A toy's leash is an air hose inside a braided sleeve. At each end the sleeve's pull must pass to a hard fitting, and this part does that. Zero is the face of the fitting's shoulder; plus runs along the leash.

- Fitting: ABS, shoulder 9 mm across from 0 to -2.4, with a hose barb from 0 to +6, 3.7 mm at its crest.
- Hose: 5 mm outside, pushed over the barb.
- Sleeve: 7 mm outside. Its end is melted to a flange 8.6 mm across and 1 mm thick, which lies against the shoulder.
- At one end the leash leaves through a 7.1 mm hole in a wall, which this part must not pass.
- Pull: 90 N on the sleeve.
- Room: 11.4 mm across, from -2.4 to +4.6, narrowing to 9.5 mm at +5. At one end a flat disc lies 5.7 mm from the leash's axis; at the other the curved wall closes in.
- Both ends alike; 200,000 a year.

The sleeve's flange is trapped rather than crimped. A stepped ABS sleeve slides along the leash and over the shoulder, and is cemented there, ABS to ABS. It is injection moulded, with one stepped core for the whole bore.

The throat is 6.7 mm, so it squeezes the 7 mm sleeve and the hose onto the barb. Behind it a pocket takes the flange, whose ledge bears 90 N on about 22 mm²: 4.1 MPa.

The skirt fits the 9 mm shoulder with 0.06 mm of room for cement and covers 2.2 mm of it. The mouth flares a little to find the shoulder, which leaves about 54 mm² of close joint: 1.7 MPa.

Outside it is 11 mm at the skirt and tapers to 9 mm where the leash leaves. That is still too wide for the 7.1 mm hole, so the wall takes the pull there.

The part in build123d (millimetres):

```python
"""Ferrule. Its throat squeezes braid and hose on a barb, and the braid's flange can't pass it. Its skirt is cemented over the shoulder behind that barb.
Z = 0 is the nose, where the leash leaves toward -Z; the face of the fitting's shoulder, the brief's zero, lies at Z = 5."""

from build123d import *

LEASH_D = 7
FERRULE_D, FERRULE_NOSE, FERRULE_LONG, FERRULE_BITE, SHOULDER_D, SHOULDER_T = 11, 9, 5, 0.15, 9, 2.4
BRAID_BEAD_D, BRAID_BEAD = 8.6, 1  # each end of the braid is cut hot and melted out to a flange


def turned(*points):
    """Revolves the outline (radius, height) about Z."""
    with BuildPart() as body:
        with BuildSketch(Plane.XZ):
            Polygon(*points, align=None)
        revolve(axis=Axis.Z)
    return body.part


grip, skirt, ledge, end = LEASH_D / 2 - FERRULE_BITE, SHOULDER_D / 2 + 0.06, FERRULE_LONG - BRAID_BEAD, FERRULE_LONG + SHOULDER_T - 0.2
with BuildPart() as ferrule:
    add(turned((grip, 0), (FERRULE_NOSE / 2, 0), (FERRULE_D / 2 - 0.05, ledge - 1), (FERRULE_D / 2, end), (skirt + 0.2, end), (skirt + 0.02, end - 0.3), (skirt, FERRULE_LONG),
               (BRAID_BEAD_D / 2, FERRULE_LONG), (BRAID_BEAD_D / 2, ledge), (grip + 0.05, ledge)))

result = ferrule.part
```
